The last gear of a toy's drive sits fast on a steel axle and takes up to 175 mN·m when the motor stalls. Positions run along the axle from the vehicle's middle. A collar, 5.4 mm across, has its face at 8.2 mm; from there a knurled seat of 3.4 mm diameter runs to 15.1 mm, then tapers to the 3 mm wire. The driving pinion is acetal, with 14 teeth of module 0.5, 20 degree pressure angle and a profile shift of +0.3, 14 mm away, its teeth between 8.5 and 13.7 mm. The casing leaves a radius of 11.7 mm free for teeth between 8.6 and 14.4 mm, and a rib at 16.5 mm limits end play. Gate marks may stand 0.5 mm high. 20,000 a year, lightly greased.

A centre distance of 14 mm with a 14-tooth pinion asks for 42 teeth, and the pinion's shift is answered by -0.3. The tips then reach 10.85 mm, inside the 11.7 mm allowed. Nylon runs better on acetal than acetal on itself, and it moulds with the teeth finished.

Stall puts 175 / 10.5 = 16.7 N on the teeth. A face 3.8 mm wide lies wholly within the pinion's length. A 1.6 mm web, cored from both sides, keeps rim and web of similar thickness, so the gear cools round.

The hub is 6.4 mm across and runs from the collar at 8.2 to 16.3 mm, which leaves 0.2 mm of end play at the rib. Its long bore of 3.32 mm grips the 3.4 mm knurl with 0.08 mm of interference, and it still slides freely over the 3 mm wire. Both ends have lead-ins.

The gate lies in a recess 0.6 mm deep at the collar's end, so its mark cannot hold the hub off its seat.

The model, in CadQuery:

```python
"""Axle gear."""

from math import acos, cos, degrees, pi, radians, sin, tan
import cadquery as cq

DRAFT = 0.6  # degrees, on the hub and the gate's recess; the bore is straight
GEAR_SEAT_BORE = 3.32
MODULE, PRESSURE_ANGLE, SHIFT, BACKLASH = 0.5, 20, 0.3, 0.1
AXLE_TEETH = 42
AXLE_GEAR_X = (9.6, 13.4)
AXLE_HUB_X = (8.2, 16.3)
AXLE_HUB_D = 6.4
GATE_RECESS_W, GATE_RECESS_DEPTH = 1.8, 0.6  # in the end of the axle gear's hub, which seats on the collar


def slope(angle):
    return tan(radians(angle))


def polar(radius, angle):
    return radius * cos(radians(angle)), radius * sin(radians(angle))


def rib(xs, ys, root, tip, draft=DRAFT):
    """An upright block that spans xs and ys at the height tip, and thickens toward root."""
    grow = 2 * abs(tip - root) * slope(draft)
    width, depth = abs(xs[1] - xs[0]), abs(ys[1] - ys[0])
    return (
        cq.Workplane("XY", origin=(sum(xs) / 2, sum(ys) / 2, root))
        .rect(width + grow, depth + grow)
        .workplane(offset=tip - root)
        .rect(width, depth)
        .loft(ruled=True)
    )


def about(middle, width):
    return middle - width / 2, middle + width / 2


def turned(profile):
    """A closed profile (r, z) revolved about Z."""
    return cq.Workplane("XZ").polyline(profile).close().revolve(360, (0, 0), (0, 1))


def teeth(count, shift, z):
    """An involute gear's outline at the height z, with a tooth on +X."""
    pitch = MODULE * count / 2
    base, root = pitch * cos(radians(PRESSURE_ANGLE)), pitch + MODULE * (shift - 1.25)
    tip = pitch + MODULE * (shift + 1)
    involute = lambda r: tan(acos(min(base / r, 1))) - acos(min(base / r, 1))
    thick = MODULE * (pi / 2 + 2 * shift * slope(PRESSURE_ANGLE)) - BACKLASH / 2
    half = lambda r: degrees(thick / (2 * pitch) + involute(pitch) - involute(r))
    middle = (base + tip) / 2
    wire = cq.Workplane("XY", origin=(0, 0, z)).moveTo(*polar(root, -half(base)))
    for k in range(count):
        a = 360 * k / count
        wire = (
            wire.lineTo(*polar(base, a - half(base)))
            .threePointArc(polar(middle, a - half(middle)), polar(tip, a - half(tip)))
            .lineTo(*polar(tip, a + half(tip)))
            .threePointArc(polar(middle, a + half(middle)), polar(base, a + half(base)))
            .lineTo(*polar(root, a + half(base)))
        )
        if k < count - 1:
            wire = wire.lineTo(*polar(root, a + 360 / count - half(base)))
    return wire.close()


def hub(d, root, end):
    """A round boss that is d across at its end."""
    return turned([(0, root), (d / 2 + abs(end - root) * slope(DRAFT), root), (d / 2, end), (0, end)])


def press_bore(z0, z1):
    """A hole for the axle's raised knurl, with a lead-in at both ends."""
    r = GEAR_SEAT_BORE / 2
    return turned([(0, z0), (r + 0.2, z0), (r, z0 + 0.3), (r, z1 - 0.3), (r + 0.2, z1), (0, z1)])


(z0, z1), web = AXLE_GEAR_X, 1.6
rim = MODULE * AXLE_TEETH / 2 - 2.4
gear = teeth(AXLE_TEETH, -SHIFT, z0).extrude(z1 - z0)
for face, way in ((z0, 1), (z1, -1)):  # cored from both sides, the web in the middle
    floor = face + way * (z1 - z0 - web) / 2
    gear = gear.cut(turned([(0, face), (rim, face), (rim - 0.2, floor), (0, floor)]))
for end in AXLE_HUB_X:
    gear = gear.union(hub(AXLE_HUB_D, (z0 + z1) / 2, end))
gear = gear.cut(press_bore(*AXLE_HUB_X))
gear = gear.cut(rib((0, AXLE_HUB_D), about(0, GATE_RECESS_W), AXLE_HUB_X[0] - 1, AXLE_HUB_X[0] + GATE_RECESS_DEPTH))

result = gear
```
